Design the front end of a scribing pen. It guides a rod that carries a diamond point. All positions run rearward from the nose's front face.

- Rod: 2.4 mm wire. Its point stands 4 mm ahead of the face in use and withdraws 5 mm. A press first pushes it 2 mm further out.
- Side load: 5 N at the point, which may wander 0.15 mm to either side through looseness.
- Return spring: 3.6 mm outside, 17 mm long in use, about 1 N. It pushes on the rod's collar, 4 mm across, whose front face is then at 25.
- Grip tube: 10 mm outside, front face at 21, tapped M9 × 0.5 for 12.5 mm.
- The user must see the point while scribing, and unscrew the nose by hand.
- Isopropanol creeps in along the rod.
- 20,000 pieces a year.

The spring's length puts its seat at 25 − 17 = 8 mm, so everything ahead of it can guide the rod. An 8 mm guide, reamed to 2.5 mm, lets the point wander 0.05 + 4 × 0.1 / 8 = 0.10 mm.

Free-cutting brass turns and reams cleanly. Chrome protects the outside, while the bore stays bare. The outside curves from 10 mm down to 3.6 mm at the face, which opens the view of the point and leaves 0.55 mm of wall round the guide.

Behind the seat, a short 4.3 mm bore centres the spring's front end. It opens through a drill's cone into a 7 mm bore, in which the collar travels.

The threaded end is 11 mm long and starts with a relief 1.5 mm wide and 8.2 mm across, so the shoulder seats squarely. Its 0.6 mm wall sees 5 × 26.5 / 25.4 = 5 MPa from the side load.

CAD program (CadQuery, mm):

```python
"""Nose."""

import cadquery as cq

PEN_D = 10
NOSE_L, NOSE_TIP_D, NOSE_ARC = 21, 3.6, 75
THREAD_D = 9
THREAD_L = 11
RELIEF_D, RELIEF_L, THREAD_CHAMFER = 8.2, 1.5, 0.4
GUIDE_D, GUIDE_L = 2.5, 8
SPRING_ROOM_D, MOUTH_D, MOUTH_L = 4.3, 7, 19.5
DRILL_CONE = 0.3  # height of a 118 degree point in diameters

end = NOSE_L + THREAD_L
cone = (MOUTH_D - SPRING_ROOM_D) * DRILL_CONE
nose = (
    cq.Workplane("XZ")
    .moveTo(NOSE_TIP_D / 2, 0)
    .radiusArc((PEN_D / 2, NOSE_L), -NOSE_ARC)
    .lineTo(RELIEF_D / 2, NOSE_L)
    .lineTo(RELIEF_D / 2, NOSE_L + RELIEF_L)
    .lineTo(THREAD_D / 2, NOSE_L + RELIEF_L)
    .lineTo(THREAD_D / 2, end - THREAD_CHAMFER)
    .lineTo(THREAD_D / 2 - THREAD_CHAMFER, end)
    .lineTo(MOUTH_D / 2, end)
    .lineTo(MOUTH_D / 2, end - MOUTH_L)
    .lineTo(SPRING_ROOM_D / 2, end - MOUTH_L - cone)
    .lineTo(SPRING_ROOM_D / 2, GUIDE_L)
    .lineTo(GUIDE_D / 2, GUIDE_L)
    .lineTo(GUIDE_D / 2, 0)
    .close()
    .revolve(360, (0, 0, 0), (0, 1, 0))
)

result = nose
```
